Inside a robot's base, a cable harness runs from the rear panel to a pipe in the middle. It needs one firm point on the way, so that the turning arm doesn't tug at the plugs.

Datum: midway between two 5.5 mm holes in the panel, 16 apart on a level line; depth counts inward from the panel's inner face. The harness, about 28 mm thick, must be held 118 deep with its centre 32 above the datum. It runs straight inward there and is fastened with a cable tie. Expect a 25 N pull sideways or upward.

Neighbouring parts on the panel leave a strip from 25 left to 24 right of the datum, and 15 below it. Dry and dusty. We need 200 a year.

The job is a shelf that sticks out from a panel, so one bend does it: a foot with two 5.5 mm holes, and a leg that reaches 150 mm inward. I laser-cut it from 3 mm DC01 and zinc-plate it.

The leg's upper face lies 18 mm above the holes. A 28 mm harness on it has its centre at 32, as asked. Foot and leg are 32 mm wide, inside the free strip. From 110 to 122 mm inward the leg narrows to 18 mm, so that a tie goes round it and the harness at 118. The shoulders stop the tie from sliding back toward the panel. The arm tugs the other way, though, so the leg is 32 mm wide again from 122 mm inward to its end. If it stayed narrow, only the tie's grip would keep it from slipping 32 mm and off the end.

An upward pull of 25 N bends the leg most at its root: 25 × 112 / (32 × 3.04² / 6) = 57 MPa. Across the two holes only 21 mm of width is left, and the stress is about 90 MPa. Mild steel bears both.

The model, in FreeCAD:

```python
"""Base tie bracket. The origin is the brief's datum, on the panel's inner face; z runs inward, and -y is up."""

import math
import FreeCAD as App
import Part
from FreeCAD import Vector

CLEAR = {5: 5.5}
SHEET = 3.04
FLAT = (-16, 16, -12, 9)
HOLES = [(u, 0, CLEAR[5]) for u in (-8, 8)]
LEG = [(16, 6.08), (16, 100), (9, 110), (9, 122), (16, 122, 3), (16, 150, 3),
       (-16, 150, 3), (-16, 122, 3), (-9, 122), (-9, 110), (-16, 100), (-16, 6.08)]  # the notch keeps the tie from sliding either way


def rounded(points):
    """A closed outline through (u, v) or (u, v, corner radius)."""
    corners = []
    for k, point in enumerate(points):
        here, back, ahead = (Vector(p[0], p[1], 0) for p in (point, points[k - 1], points[(k + 1) % len(points)]))
        r = point[2] if len(point) > 2 else 0
        if not r:
            corners.append((here, here, here, 0))
            continue
        a, b = (back - here).normalize(), (ahead - here).normalize()
        half = a.getAngle(b) / 2
        reach = r / math.tan(half)
        corners.append((here + a * reach, here + (a + b).normalize() * (r / math.sin(half) - r), here + b * reach, r))
    edges = []
    for k, (start, middle, end, r) in enumerate(corners):
        edges.append(Part.LineSegment(corners[k - 1][2], start).toShape())
        if r:
            edges.append(Part.Arc(start, middle, end).toShape())
    return Part.Wire(edges)


def fold():
    """A sheet piece with its leg bent up on a radius of one thickness."""
    t, (x0, x1, y0, y1) = SHEET, FLAT
    # corners at which no leg begins are rounded
    flat = Part.Face(rounded([(x0, y0), (x1, y0), (x1, y1, 4), (x0, y1, 4)])).extrude(Vector(0, 0, t))
    for u, v, d in HOLES:
        flat = flat.cut(Part.makeCylinder(d / 2, t + 2, Vector(u, v, -1)))

    end = Part.Face(Part.makePolygon([Vector(x0, y0, 0), Vector(x1, y0, 0), Vector(x1, y0, t),
                                      Vector(x0, y0, t), Vector(x0, y0, 0)]))
    bend = end.revolve(Vector(0, y0, 2 * t), Vector(-1, 0, 0), 90)

    leg = Part.Face(rounded(LEG)).extrude(Vector(0, 0, t))
    leg.Placement = App.Placement(Vector(0, y0 - t, 0), App.Rotation(Vector(1, 0, 0), 90))

    return flat.multiFuse([bend, leg]).removeSplitter()


result = fold()
Part.show(result)
```
